Plastic bottles queue on a moving belt, and this part slips between two of them to hold the queue back while six are taken away. It is screwed to the yoke of a small air cylinder, 54 mm wide and 20 mm high, with M4 threads 20 mm to each side of its middle. From that middle, with the cylinder drawn in, the lane's edge is 39 mm ahead and the bottles' centre line 74 mm. The two bottles, 69.5 mm across, touch, with their centres 8.3 and 77.8 mm to the left. The cylinder moves 25 mm in a tenth of a second, four times a case. A pusher blade ends 55 mm to the left, and a lane guide begins 13 mm to the left. The queue presses leftward with about 50 N. We need 40 a year.

Acetal slides past polyethylene without scratching it, and the yearly number suits milling from plate.

The finger stands 40 mm to the left, 3 mm upstream of where the bottles touch. It is 12 mm wide, with 9 mm to the blade and 21 mm to the guide. At 38 mm long it rests 1 mm behind the lane's edge and reaches to 11 mm short of the centre line.

There the gap between the bottles is only 3.6 mm. So the last 12 mm taper to a 4 mm tip, which enters first and eases the queue back. On the way in, the tip's upstream edge rubs along the first queued bottle. A sharp edge can scratch the bottle, so both edges of the tip are rounded to 1 mm.

A base bar, 73 mm long and 8 mm thick, carries it to the yoke with two M4 screws. The queue's 50 N, about 33 mm ahead of the bar's middle, bends it with 1.7 N m. At the screw hole, where 7.5 of its 12 mm height remain, that is 21 MPa, which acetal bears. A 7 mm radius fills the corner between finger and bar.

CAD program (OpenSCAD, mm):

```openscad
// Gate finger. Its back lies on the cylinder's yoke, on y = 0, and the yoke's middle is at x = 0, z = 11.

$fn = 96;
eps = 0.01;

CLEAR_4 = 4.5;  // ISO 273 hole
CORNER = 7;
PITCH = 70;
COLUMNS = 6;
HEAD_X = -125;
GATE_X = 125;
TWIN = [54, 78, 22];
YOKE_PITCH = 40;

// its wedge enters between the row's last bottle and the queue, and eases the queue back
FINGER_X = HEAD_X + COLUMNS * PITCH / 2;
FINGER_W = 12;
FINGER_L = 38;
FINGER_T = 12;
FINGER_BASE = 8;
FINGER_TIP = [4, 12];  // width, length of the wedge
TIP_R = 1;

middle = FINGER_X - GATE_X;
left = middle - FINGER_W / 2;
right = middle + FINGER_W / 2;
tip = FINGER_TIP[0];
wedge = FINGER_TIP[1];
end = TWIN[0] / 2;

// The finger's outline, with its inside corner rounded for the cutter.
module outline() {
    offset(r = -CORNER) offset(delta = CORNER)
        polygon([
            [left, 0],
            [end, 0],
            [end, FINGER_BASE],
            [right, FINGER_BASE],
            [right, FINGER_L - wedge],
            [middle + tip / 2, FINGER_L],
            [middle - tip / 2, FINGER_L],
            [left, FINGER_L - wedge]
        ]);
}

module profile() {
    // the tip rubs along a bottle, and must not scratch it
    offset(r = TIP_R) offset(delta = -TIP_R) outline();

    // all corners below the tip stay sharp
    intersection() {
        outline();
        translate([left - 1, -1])
            square([end - left + 2, FINGER_L - wedge / 2 + 1]);
    }
}

module yoke_screws() {
    for (x = [-YOKE_PITCH / 2, YOKE_PITCH / 2])
        translate([x, FINGER_BASE + eps, TWIN[2] / 2])
            rotate([90, 0, 0])
                cylinder(d = CLEAR_4, h = FINGER_BASE + 2 * eps);
}

difference() {
    translate([0, 0, (TWIN[2] - FINGER_T) / 2])
        linear_extrude(FINGER_T) profile();
    yoke_screws();
}
```
